Above the two front doors of a machine cabinet, a rail joins the corner posts and supports the table's front. Sizes are in mm from its left end, depths down from the table's underside.
- The posts are 652 apart. Their own door stops end at depth 116.5.
- The door openings begin at depth 100.5. A middle post, 55 wide and centred at 374.5, meets the rail there.
- The left door is 12 deep and sits flush. The right one closes on foam 8 wide and 4 thick, which starts 1.5 below the opening's edge and needs a seat 12 behind the front.
- Two door-switch tabs, 30 wide, are carried at 301 and 443. Their upper edges are at depth 110.5 and their backs 12 behind the front.
- Load from the table: 600 N, estimated from the 58 kg it carries.
- Cement dust, under a roof. 800 a year.

The rail has to be a beam, a door frame and a door stop. Laser cut and folded from 1.5 mm DC01, one strip is all three.

The face fills the 100.5 mm between table and doors, deep enough for a beam. With the whole 600 N at mid-span and no help from the middle post, the moment is 600 × 652 / 4 = 97,800 N mm. The face alone has 1.5 × 100.5² / 6 = 2,525 mm³, so the stress is 39 MPa.

A 25 mm flange at the top lies flat under the table for the welds.

At the bottom the sheet turns back by 12 mm and down into a 14 mm lip. The left door is then flush, and the right door's foam, which needs 9.5 mm, has its seat. The switch tabs overlap the lip by 4 mm and are welded there. The lip runs the full length and ends 2 mm above the posts' stops.

The model, in build123d:

```python
"""Long top rail. Seen from the front, x runs left from mid-length, y down from the table's underside, and z forward from the face."""

import math
from build123d import *

TABLE_Z = 760
TABLE_T = 2.5
FRAME_T = 1.5
UNDER_TABLE = TABLE_Z - TABLE_T
CAB_L = 790
LINTEL_Z = 657
LEFT_POST = 74
RIGHT_POST = 64
MID_POST_X, MID_POST_W = 53.5, 55
LEFT_BAY = (-CAB_L / 2 + LEFT_POST, MID_POST_X - MID_POST_W / 2)
RIGHT_BAY = (MID_POST_X + MID_POST_W / 2, CAB_L / 2 - RIGHT_POST)
LONG_RAIL = RIGHT_BAY[1] - LEFT_BAY[0]
REBATE = 12
LIP = 14
RAIL_FLANGE = 25


def tan(degrees):
    return math.tan(math.radians(degrees))


def folded(points, t):
    """The section of a folded sheet: one face follows the points, the metal lies to their left (t > 0) or right, inside radii are t."""
    p = [Vector(*q) for q in points]
    ways = [(b - a).normalized() for a, b in zip(p, p[1:])]
    across = [Vector(-w.Y, w.X) * t for w in ways]
    edges = [Edge.make_line(p[0], p[0] + across[0]), Edge.make_line(p[-1], p[-1] + across[-1])]
    for side in (0, 1):
        here = p[0] + across[0] * side
        for corner, a, b, na, nb in zip(p[1:], ways, ways[1:], across, across[1:]):
            corner += (na + nb) * (side / (1 + a.dot(b)))
            r = abs(t) * (2 if (a.cross(b).Z * t > 0) != bool(side) else 1)
            half = a.get_angle(b) / 2
            start, end = corner - a * r * tan(half), corner + b * r * tan(half)
            middle = corner + (b - a).normalized() * r * (1 / math.cos(math.radians(half)) - 1)
            edges += [Edge.make_line(here, start), Edge.make_three_point_arc(start, middle, end)]
            here = end
        edges.append(Edge.make_line(here, p[-1] + across[-1] * side))
    return Face(Wire.combine(edges)[0])


length = LONG_RAIL
height = UNDER_TABLE - LINTEL_Z

with BuildPart() as part:
    section = folded([(0, -RAIL_FLANGE), (0, 0), (height, 0), (height, -REBATE), (height + LIP, -REBATE)], -FRAME_T)
    extrude(Plane.YZ * section, length / 2, both=True)

result = part.part
```
